A robot's wrist tilts through a belt drive with two equal pulleys, 236 mm apart. Design that pulley; 800 are needed a year.

The belt is HTD, 8 mm pitch, 776 mm long and 20 mm wide, and a roller with a flange on each side takes up its slack. Take the belt's middle plane as the datum. The shaft is ground to 15 mm and has a seat for a 5 × 5 × 16 key centred there. On the inner side, at −12.5 mm, the pulley must bear on a ball bearing's inner ring, which is 23.6 mm across. A neighbouring pulley of 90 mm diameter ends at −13 mm and turns at another speed. On the outer side a circlip sits at +13.7 mm.

The shaft carries 21 Nm, and 63 Nm at peak, in both directions, at up to 2870 rpm. The drive runs dry under a cover.

The reversing 63 Nm decides how the pulley holds its shaft. The bore is 0.02 mm under 15 mm and is pressed on. At about 110 MPa over 26 mm of length, friction alone carries some 100 Nm even with the keyway, so the key doesn't hammer in its seat.

With 36 teeth the pair uses 760 mm of the 776 mm belt, and the roller takes the rest.

The inner hub is 23 mm across, so it touches only the bearing's inner ring. It is 1.5 mm high and keeps the rim 2 mm away from the neighbouring pulley. The toothed face is 22 mm wide, with one flange of 96 mm on the outer side; the roller's flanges keep the belt off the neighbouring pulley. The full length of 26 mm leaves 0.2 mm at the circlip.

The piece is turned from C45, then grooved on the mill and broached. Five holes of 18 mm take out 0.24 kg, which the motor would otherwise speed up and stop in every move.

The flange is a separate ring of C45, 96 mm outside, 82 mm inside and 2.5 mm thick. If it were one piece with the rim, a 5.2 mm end mill would leave round corners over the last 2.6 mm of each groove, and the belt reaches to 1 mm from the flange, so its teeth would ride on them. The grooves, 83.5 mm across their roots, are milled right through and pass 0.75 mm above the ring's 82 mm seat. The ring's bore is 0.02 mm under the seat. It is pressed on against the rim, and the seat's square edge is staked at six places into the chamfer of the ring's bore. The program draws the finished pulley, with the ring and the turned piece as one body.

The part in CadQuery (millimetres):

```python
"""A5 pulley."""

import math
import cadquery as cq

PRESS = 0.02
LEAD = 0.8
INNER_D = 15
SMALL_KEY = (5, 5, 16)
PULLEY_TEETH = 36
BELT_PITCH = 8
PULLEY_D = PULLEY_TEETH * BELT_PITCH / math.pi - 1.37
KEY_DEPTH = 3  # DIN 6885
HUB_D = 23
GROOVE_D, GROOVE_DEPTH, PULLEY_FLANGE_D = 5.2, 3.4, 96
FLANGE_SEAT_D = 82  # below the grooves' roots, so that the cutter runs out over it
LOW, HIGH = -12.5, 13.5
FACE = (-11, 11)

hub_r, pulley_r, seat_r, bore_r = HUB_D / 2, PULLEY_D / 2, FLANGE_SEAT_D / 2, (INNER_D - PRESS) / 2
wheel = (
    cq.Workplane("XZ")
    .polyline([
        (hub_r - LEAD, LOW), (hub_r, LOW + LEAD), (hub_r, FACE[0]),
        (pulley_r - LEAD, FACE[0]), (pulley_r, FACE[0] + LEAD),
        (pulley_r, FACE[1] - LEAD), (pulley_r - LEAD, FACE[1]),
        (seat_r, FACE[1]), (seat_r, HIGH),
        (bore_r + LEAD, HIGH), (bore_r, HIGH - LEAD),
        (bore_r, LOW + LEAD), (bore_r + LEAD, LOW),
    ])
    .close()
    .revolve(360, (0, 0), (0, 1))
)

# Lightening holes
holes = cq.Workplane("XY", origin=(0, 0, LOW)).polarArray(52 / 2, 36, 360, 5).circle(18 / 2).extrude(HIGH - LOW)

root = PULLEY_D / 2 - GROOVE_DEPTH
grooves = (
    cq.Workplane("XY", origin=(0, 0, FACE[0]))
    .polarArray(root + 9, 0, 360, PULLEY_TEETH)
    .slot2D(18, GROOVE_D)
    .extrude(FACE[1] - FACE[0])
)

keyway_top = INNER_D / 2 + SMALL_KEY[1] - KEY_DEPTH + 0.3
keyway = (
    cq.Workplane("XY", origin=(0, 0, LOW))
    .center(keyway_top / 2, 0)
    .rect(keyway_top, SMALL_KEY[0])
    .extrude(HIGH - LOW)
)

# The flange is a ring of its own, pressed on after the grooves are milled and staked into the chamfer of its bore; it is drawn as one body with the pulley
flange_r, ring_r = PULLEY_FLANGE_D / 2, (FLANGE_SEAT_D - PRESS) / 2
flange = (
    cq.Workplane("XZ")
    .polyline([
        (flange_r - LEAD, FACE[1]), (flange_r, FACE[1] + LEAD),
        (flange_r, HIGH - LEAD), (flange_r - LEAD, HIGH),
        (ring_r + LEAD, HIGH), (ring_r, HIGH - LEAD),
        (ring_r, FACE[1] + LEAD), (ring_r + LEAD, FACE[1]),
    ])
    .close()
    .revolve(360, (0, 0), (0, 1))
)

result = wheel.cut(holes).cut(grooves).cut(keyway).union(flange)
```
